When the water box of a robot vacuum is pushed home, its outlet must connect to the pump's hose without a drip, and let go again when the box is pulled out. This part is the robot's half of that joint. Datum: the bay side of the wall it sits in, on the outlet's axis; positive toward the box.
- Wall: 1.4 mm thick, with a 9 mm hole.
- Box: its face stops at 2.8 mm. Its spigot, 5.8 mm across at the tip and widening by 1 degree a side, reaches to −3.6. The box can sit 0.4 mm off to either side.
- Hose side: a barbed connector, 3 mm over its barbs, goes 5 mm into this part from behind.

The pump sucks with a few kPa, so air must not leak in. The box is pushed in and out almost daily. Make 60,000 a year.

Silicone seals by stretching, stands water for years and gives way when the box sits 0.4 mm off, so one moulded piece can be wall fitting, seal and hose end. It is pressed and cured in a shut mould.

The spigot enters a bore of about 5.2 mm, which it stretches by half a millimetre. The mouth flares to 7 mm, which guides the 5.8 mm tip up to 0.6 mm off centre, 0.2 mm more than the box can sit off. A 6.1 mm mouth would guide it only up to 0.15 mm; with the box 0.4 mm off, the tip's edge would miss the mouth by 0.25 mm and strike the flange. The bore ends in a step 1.5 mm beyond the tip, so the spigot never bottoms.

A flange, 12 mm across and 1 mm thick, rests on the wall and stays clear of the box. Behind it, a 1.6 mm groove takes the wall, and a 10 mm bead snaps through the 9 mm hole. The groove's floor is 9.4 mm across, so it also presses on the hole.

The tail has a 2.5 mm bore, which grips the 3 mm barbs without a clamp.

The model, in FreeCAD:

```python
"""Water socket. z points into the bay; the wall's bay side, the datum, lies at z = -0.4."""

import FreeCAD as App
import Part
from FreeCAD import Vector

SOCKET_L = 12


def turned(*corners):
    """A profile of (r, z) corners, revolved about z. The seam lies toward +y."""
    points = [Vector(0, r, z) for r, z in corners]
    face = Part.Face(Part.makePolygon(points + points[:1]))
    solid = face.revolve(Vector(0, 0, 0), Vector(0, 0, 1), 360)
    if solid.Volume < 0:
        solid.reverse()
    return solid


part = turned((3.5, 0.6), (6, 0.6), (6, -0.4), (4.7, -0.4), (4.7, -2), (5, -2.3), (4.4, -7), (2.6, -7), (2.6, -SOCKET_L), (1.25, -SOCKET_L), (1.25, -5.5), (2.6, -5.5), (2.65, -0.6))

result = part
Part.show(result)
```
